At the lower end of a figure's thigh, a 25 x 2 mm aluminium tube has to be gripped and joined to the knee. One is needed a year.

Datum is the top face of the knee's bracket, on the tube's axis. The tube ends on that face and has a 5.5 mm cross hole, parallel to the knee axis, 17 mm up. The bracket has four M4 threads on a 68 mm circle, at 45 degrees to the knee axis. A cover disc of 90 mm diameter lies 33 mm above the bracket, and its four long screws pass down to those threads. A cable runs inside the tube and comes out at its end, into a groove in the bracket's top face, 12 mm wide and 7 mm deep.

The knee's drive bends the joint with up to 15 N m. Stock tube varies by a few tenths and must not rattle. The part is in full view.

The tube must be held tight whatever its exact size, so the socket is split and drawn shut. It is bored 25.3 mm in a 37 mm boss, with a 2 mm slit from 3 mm above the bottom upward. One M5 bolt through the tube's cross hole closes it. A solid block carries the bolt, and its head and nut are reached through the outer wall.

Over 33 mm of depth, 15 N m presses the bore to about 6 × 15,000/(25 × 33²) = 3.3 MPa, which is little for PA12.

Around this is an 88 mm shell with 3 mm walls, open at the top where the cover closes it. Four 11 mm pillars take the long screws, and short ribs tie them to the shell. Sintering makes the hollow without supports, and the loose powder falls out of the open top.

The part in build123d (millimetres):

```python
"""Knee drum. The origin is on the knee axis, 60 below the bracket's top face; y runs along that axis, z up the tube."""

import math
from build123d import *

LEAD = 0.5  # lead-in chamfer
SLIP = 0.3  # on the diameter, where a face is left as printed
CLEAR = {2: 2.4, 2.5: 2.9, 3: 3.4, 4: 4.5, 5: 5.5, 6: 6.6, 8: 9}
HEAD = {2: 3.8, 2.5: 4.5, 3: 5.5, 4: 7, 5: 8.5, 6: 10, 8: 13}
LOCK_NUTS = {3: (5.5, 2.4, 4), 4: (7, 3.2, 5), 5: (8, 4.7, 6.2), 6: (10, 5.2, 7)}  # ISO 10511: flats, height of the hexagon, whole height
WALL = 3  # of hollow nylon pieces


def circle(count, d, start=0, centre=(0, 0)):
    """Points spread evenly on a circle of diameter d."""
    return arc([start + k * 360 / count for k in range(count)], d / 2, centre)


def arc(angles, r, centre=(0, 0)):
    return [(centre[0] + r * math.cos(math.radians(a)), centre[1] + r * math.sin(math.radians(a))) for a in angles]


def grid(xs, ys):
    return [(x, y) for x in xs for y in ys]


CENTRE = [(0, 0)]
SOCKET_PLAY, CLAMP_GAP = 0.3, 2  # every socket takes the largest stock tube, and its bolts draw it shut on the smallest
LEG_TUBE_D = 25
KNEE_FORK_TOP = 60
KNEE_DRUM_TOP = 93
KNEE_DRUM_D = 88
KNEE_BOLT = 77
KNEE_DRUM_SCREWS = circle(4, 68, 45)


def outline(points, radius=0):
    with BuildSketch() as sketch:
        Polygon(*points, align=None)
        if radius:
            fillet(sketch.vertices(), radius)
    return sketch.sketch


def oblong(x0, x1, y0, y1, radius=0):
    return outline([(x0, y0), (x1, y0), (x1, y1), (x0, y1)], radius)


def slab(sketch, z0, z1, on=Plane.XY, mode=Mode.ADD):
    extrude(on.offset(z0) * sketch, z1 - z0, dir=on.z_dir, mode=mode)


def pocket(sketch, z0, z1, on=Plane.XY):
    slab(sketch, z0, z1, on, Mode.SUBTRACT)


def disc(d, z0, z1, at=CENTRE, on=Plane.XY, mode=Mode.ADD):
    with Locations(*[on.location * Pos(x, y, (z0 + z1) / 2) for x, y in at]):
        Cylinder(d / 2, abs(z1 - z0), mode=mode)


def holes(d, z0, z1, at=CENTRE, on=Plane.XY):
    disc(d, z0, z1, at, on, Mode.SUBTRACT)


def turned(profile, at=CENTRE, on=Plane.XY, mode=Mode.ADD):
    """A profile of (radius, z), revolved."""
    body = Solid.revolve((Plane.XZ * outline(profile)).face(), 360, Axis.Z)
    with Locations(*[on.location * Pos(x, y) for x, y in at]):
        add(body, mode=mode)


def seat(d, mouth, floor, at=CENTRE, on=Plane.XY):
    """A bore with a lead-in at its mouth."""
    inward = math.copysign(LEAD, floor - mouth)
    turned([(0, mouth), (d / 2 + LEAD, mouth), (d / 2, mouth + inward), (d / 2, floor), (0, floor)], at, on, Mode.SUBTRACT)


def screw_holes(size, top, head, bottom, at, on=Plane.XY):
    """Clearance holes from the head's seat to the bottom, counterbored from the top."""
    holes(CLEAR[size], head, bottom, at, on)
    if top != head:
        holes(HEAD[size] + 0.8, top, head, at, on)


def slit(x0, x1, z0, z1):
    """Lets a socket's cross bolts, which run along y, draw it shut on its tube."""
    pocket(oblong(x0, x1, -CLAMP_GAP / 2, CLAMP_GAP / 2), z0, z1)


def centred(size, radius):
    return oblong(-size[0] / 2, size[0] / 2, -size[1] / 2, size[1] / 2, radius)


def cross_bolt_holes(size, half, heights):
    """Through bolts along y: the head sunk on -y, the nut caught on +y."""
    screw_holes(size, 60, half, -half, grid((0,), heights), Plane.XZ)
    for z in heights:
        pocket(outline(circle(6, (LOCK_NUTS[size][0] + SLIP) / math.cos(math.pi / 6), 0, (0, z))), -half, -60, Plane.XZ)


with BuildPart() as drum:
    disc(KNEE_DRUM_D, KNEE_FORK_TOP, KNEE_DRUM_TOP)
    holes(KNEE_DRUM_D - 2 * WALL, KNEE_FORK_TOP + WALL, KNEE_DRUM_TOP)  # hollow
    disc(LEG_TUBE_D + 12, KNEE_FORK_TOP, KNEE_DRUM_TOP)
    for angle in range(45, 360, 90):
        slab(Rot(0, 0, angle) * oblong(34, (KNEE_DRUM_D - WALL) / 2, -2, 2), KNEE_FORK_TOP, KNEE_DRUM_TOP)
    slab(centred((15, 56), 0), KNEE_FORK_TOP, KNEE_BOLT + 8)
    disc(11, KNEE_FORK_TOP, KNEE_DRUM_TOP, KNEE_DRUM_SCREWS)
    seat(LEG_TUBE_D + SOCKET_PLAY, KNEE_DRUM_TOP, KNEE_FORK_TOP)
    slit(-LEG_TUBE_D, LEG_TUBE_D, KNEE_FORK_TOP + WALL, KNEE_DRUM_TOP)
    holes(CLEAR[4], KNEE_FORK_TOP, KNEE_DRUM_TOP, KNEE_DRUM_SCREWS)
    cross_bolt_holes(5, 24, [KNEE_BOLT])

result = drum.part
```
